Design the carrier for a centrifuge's lid lock. Coordinates are in mm from the rotor axis: x right, y back, z up from the bench.

- It hangs from a frame whose underside is at z 198, with M5 threads at (±83.5, −133).
- Two catches swing in the plane y −108 about (x ±87.5, z 142), on bushes with a 5.2 mm bore that stand on a face at y −118.
- A solenoid seats on that face, with M3 threads at x −53.5 and −33.5, z 97.
- Two switches sit on M3 pillars ending at y −113, at (x, z) (81.2, 154.9), (70.9, 177.1), (−59.9, 184.2) and (−82.1, 173.9). The left one's leads cross forward near (−20, 165).
- The right catch must come to rest with its outer edge at x 100.5, between z 98 and 110.

Each catch pulls up with 70 N; the solenoid pulls 20 N. Ahead of y −130, only the space beyond x ±66 is free. 3,000 a year.

Everything mounts on one plane, so the tray is one 3 mm galvanised steel sheet, laser cut and bent to a 3 mm inside radius.

Its wall has its rear face at y −118. Two feet, 28 mm wide, fold forward at the top and lie against the frame outside the blocked middle. A third bend makes a tab whose inner face, at x 100.5, stops the right catch.

The pivot holes are tapped M5 straight into the sheet. The solenoid has 3.2 mm clearance holes, and the switch pillars are pressed into 4.2 mm holes. All fixing holes are round, so nothing needs setting.

The 70 N pull acts 25 mm behind the foot screws. Across the 22.7 mm of foot beside the screw hole that is at most 70 × 25 / 34 mm³ = 51 MPa, well within mild steel.

The lower edge drops to z 88 only at the solenoid. A 96 × 34 mm window lets the left switch's leads through. Tumbling takes off the burrs.

CAD program (FreeCAD, mm):

```python
"""Lock tray."""

import FreeCAD as App
import Part
from FreeCAD import Vector

X, Y, Z = Vector(1, 0, 0), Vector(0, 1, 0), Vector(0, 0, 1)
SIDES = (1, -1)
THICK = 3
LID_Z = 220
HOOK_X = 88
HOOK_L = 31
FRAME_Z = 198
PIVOT_X = HOOK_X - 0.5
PIVOT_Z = 142
CATCH_Y = -108
CATCH_TAIL = 45
CATCH_BACK, CATCH_BUMP = 13, (-1.5, 41)  # from the pivot, outward and up
TRAY_Y, TRAY_SCREW = CATCH_Y - 10, (83.5, -133)
SOLENOID_SCREWS = (-10, -30)
PLUNGER_PIN = 24
SOLENOID_AT = (PLUNGER_PIN - PIVOT_X, PIVOT_Z - CATCH_TAIL)
LID_SWITCH_HOLES = [(-s * 11.1, s * 5.15) for s in SIDES]
LOCK_SWITCH = (PIVOT_X + CATCH_BUMP[0] - 10, PIVOT_Z + CATCH_BUMP[1] - 17)  # closes when the right catch, the last in the chain, is 2 mm in
HOOK_SWITCH = (17 - HOOK_X, LID_Z - HOOK_L - 10)  # closes when the left hook is down
SWITCH_HOLES = [(LOCK_SWITCH[0] + z, LOCK_SWITCH[1] + x) for x, z in LID_SWITCH_HOLES] + [
    (HOOK_SWITCH[0] - x, HOOK_SWITCH[1] + z) for x, z in LID_SWITCH_HOLES
]


def rounded(points, t):
    """A polygon in sheet t on the XY plane; a third number rounds that corner."""
    outline = [Vector(p[0], p[1], 0) for p in points]
    sheet = Part.Face(Part.makePolygon(outline + outline[:1])).extrude(Z * t)
    for x, y, r in (p for p in points if len(p) > 2):
        corner = Vector(x, y, t / 2)
        edge = min(sheet.Edges, key=lambda e: e.CenterOfMass.distanceToPoint(corner))
        sheet = sheet.makeFillet(r, [edge])
    return sheet


def elbow(centre, a, b, length, t):
    """A right-angle bend in sheet t about centre, whose outside faces a and b."""
    axis = a.cross(b)
    p = centre + a * t - axis * (length / 2)
    q = p + axis * length
    section = Part.Face(Part.makePolygon([p, q, q + a * t, p + a * t, p]))
    return section.revolve(centre, axis, 90)


t, side, top, (sx, sy) = THICK, PIVOT_X + CATCH_BACK - THICK, FRAME_Z - 2 * THICK, TRAY_SCREW
inner, stop = 2 * sx - side, (PIVOT_Z - 44, PIVOT_Z - 32)

# drawn flat, then stood up
tray = rounded(
    [(side, top), (-side, top), (-side, 128, 8), (-62, 88, 5), (-24, 88, 5), (-10, 122, 10), (66, 122, 10), (82, stop[0], 3), (side, stop[0])],
    t,
)
for holes, d in (
    ([(s * PIVOT_X, PIVOT_Z) for s in SIDES], 5),
    (SWITCH_HOLES, 4.2),
    ([(SOLENOID_AT[0] - z, SOLENOID_AT[1]) for z in SOLENOID_SCREWS], 3.2),
):
    for x, y in holes:
        tray = tray.cut(Part.makeCylinder(d / 2, 3 * t, Vector(x, y, -t)))
window = Part.makeBox(96, 34, 3 * t, Vector(-96 / 2, 155 - 34 / 2, -t))
uprights = [e for e in window.Edges if abs(e.tangentAt(e.FirstParameter).z) > 0.9]
tray = tray.cut(window.makeFillet(8, uprights))
tray = tray.rotated(Vector(0, 0, 0), X, 90).translated(Vector(0, TRAY_Y, 0))

flange = rounded(
    [(inner, TRAY_Y - 2 * t), (inner, sy - 7, 3), (side, sy - 7, 3), (side, TRAY_Y - 2 * t)],
    t,
).translated(Vector(0, 0, FRAME_Z - t))
flange = flange.cut(Part.makeCylinder(2.65, 3 * t, Vector(sx, sy, FRAME_Z - 2 * t)))
flange = flange.fuse(elbow(Vector(sx, TRAY_Y - 2 * t, top), Y, Z, side - inner, t))
tray = tray.fuse(flange).fuse(flange.mirror(Vector(0, 0, 0), X))

tray = tray.fuse(elbow(Vector(side, TRAY_Y + t, sum(stop) / 2), Y * -1, X, stop[1] - stop[0], t))
# the right catch comes home on this tab
tab = Part.makeBox(t, 12, stop[1] - stop[0], Vector(side + t, TRAY_Y + t, stop[0]))
tray = tray.fuse(tab)

result = tray.removeSplitter()
Part.show(result)
```
